An emergency stop button in a box, 68 × 68 mm and 53 mm high, has to stand beside a steel cross bar at each end of a rescue vehicle, where people will hit it with the palm. With the datum under the middle of the box, the bar's face is 47 mm away and spans heights from 24 to 64 mm, including the 4 mm radius of the tube's corners; on the outboard side a mitre weld crosses that face 11.5 mm from the box's centreline. The box takes M4 screws from below at the corners of a 54 × 40 mm rectangle, a blow of 300 N comes straight down on the button, and the yearly need is 200.

The box needs a shelf and the bar needs a tab, so one laser-cut blank with one bend is enough. The seat is 66 × 56 mm, slightly smaller than the box, so no steel edge sticks out under a hand.

The tab has to stay short of the mitre's line 11.5 mm from the centreline, so it is 22 mm wide. That makes it the weak section. A 300 N blow acts 45 mm from its middle: 13.5 N m on 22 × 4 mm is 230 MPa. Mild steel would be at its limit, so I use S355, 4 mm thick, with a 7 mm inner bend radius.

Even so, the tab's edge is only 0.5 mm from the mitre's line, and a weld bead 5 mm wide would reach 2 mm under it. A tab that misses the bead would be 17 mm wide, and the same blow would bring it to 298 MPa, too near the 355 MPa at which S355 yields. So the tab keeps its width, and the bead is ground flush over the whole height of the bar's face before the bracket is welded on. That leaves no raised bead to carry load, so the mitre is welded through the tube's full wall there.

The tab rises to 58 mm and lies on 30 mm of the flat of the bar's face, with room for a weld along the inboard side and over the top. Two screws on a diagonal hold the box. Their holes also fall in the same places when the bracket is turned half round, so one part serves both ends.

The part in FreeCAD (millimetres):

```python
"""Stop bracket."""

import math

import FreeCAD as App
import Part
from FreeCAD import Vector

SIDES = (-1, 1)
CLEAR = {3: 3.4, 4: 4.5, 5: 5.5, 6: 6.6, 8: 9, 10: 11}  # clearance holes
PLATE = 4
BOX = 40
BAR_Y = 964
STOP_AT = (320, 897, 668)
STOP_FIX = (54, 40)
STOP_LEG, STOP_LEG_TOP, STOP_SEAT_W = 22, 726, 66

STOP_SCREWS = [(s * STOP_FIX[0] / 2, s * STOP_FIX[1] / 2) for s in SIDES]

leg, bend, front = BAR_Y - BOX / 2 - STOP_AT[1] - PLATE, 7, STOP_FIX[1] / 2 + 8
top = STOP_LEG_TOP - STOP_AT[2]


def at(y, z):
    return Vector(-STOP_LEG / 2, y, z)


def bend_arc(r):
    """The quarter turn of the sheet's bend, from the seat up to the leg."""
    y, z, d = leg - bend, bend, r * math.sqrt(0.5)
    return Part.Arc(at(y, z - r), at(y + d, z - d), at(y + r, z)).toShape()


# welded on after the mitre's bead is ground flush with the bar's face
section = Part.Wire([
    Part.LineSegment(at(0, -PLATE), at(leg - bend, -PLATE)).toShape(),
    bend_arc(bend + PLATE),
    Part.LineSegment(at(leg + PLATE, bend), at(leg + PLATE, top)).toShape(),
    Part.LineSegment(at(leg + PLATE, top), at(leg, top)).toShape(),
    Part.LineSegment(at(leg, top), at(leg, bend)).toShape(),
    bend_arc(bend),
    Part.LineSegment(at(leg - bend, 0), at(0, 0)).toShape(),
    Part.LineSegment(at(0, 0), at(0, -PLATE)).toShape(),
])
strip = Part.Face(section).extrude(Vector(STOP_LEG, 0, 0))

seat = Part.makeBox(STOP_SEAT_W, 2 * front, PLATE, Vector(-STOP_SEAT_W / 2, -front, -PLATE))
corners = [e for e in seat.Edges if e.BoundBox.ZLength > PLATE / 2]
seat = seat.makeFillet(5, corners)

bracket = seat.fuse(strip).removeSplitter()
for x, y in STOP_SCREWS:
    bracket = bracket.cut(Part.makeCylinder(CLEAR[4] / 2, PLATE + 2, Vector(x, y, -PLATE - 1)))

result = bracket
Part.show(result)
```
